A stove's air plate swings under the floor and must stay where the user leaves it. Design the bearing it turns on.

Going down from the floor's underside:
- The floor is 5 mm thick with an M5 through thread. Its upper side is an air duct, which the screw should not enter.
- The air plate is 2 mm thick with a 10.3 mm hole.
- A wave washer, 10.5 mm bore and 20 mm outside, presses the plate upward with 110 N when held at a height of 1.2 mm.
- An M5 x 10 hexagon screw, 8 mm across flats, holds the stack.

The screw must be fully tight without changing that 110 N. The plate turns 24 degrees, a few times a day, warm and without grease. Quantity: 2,000 a year.

If the screw squeezed the plate, the friction would depend on the fitter's wrist. Here the screw clamps the bush against the floor, and the bush's length sets the washer's height.

The barrel is 3.2 mm long: 2 mm for the plate and 1.2 mm for the washer. At 10 mm diameter it turns in the 10.3 mm hole with 0.15 mm of play all round. The 20 mm flange backs the washer over its full width.

The flange is 2.3 mm thick. With the barrel that takes 5.5 mm of the screw, so 4.5 mm is left for the 5 mm floor, and nothing stands into the duct. The bore is 5.3 mm, for M5.

All of it is round about one axis, so it is turned and parted from bar of free-cutting steel 11SMnPb30, then blackened against rust.

The model, in FreeCAD:

```python
"""Pivot bush, as fitted, barrel up. Z = 0 is the flange's upper face; the floor's underside is at Z = BUSH_L."""

import FreeCAD as App
import Part
from FreeCAD import Vector

BRACKET = 2
WAVE_H = 1.2  # the wave washer, as fitted; the screw tightens on the bush
BUSH_D, BUSH_L, BUSH_FLANGE, BUSH_BORE = 10, BRACKET + WAVE_H, (20, 2.3), 5.3

flange = Part.makeCylinder(BUSH_FLANGE[0] / 2, BUSH_FLANGE[1], Vector(0, 0, -BUSH_FLANGE[1]))
barrel = Part.makeCylinder(BUSH_D / 2, BUSH_L)
bore = Part.makeCylinder(BUSH_BORE / 2, BUSH_FLANGE[1] + BUSH_L + 2, Vector(0, 0, -BUSH_FLANGE[1] - 1))

result = flange.fuse(barrel).cut(bore).removeSplitter()
Part.show(result)
```
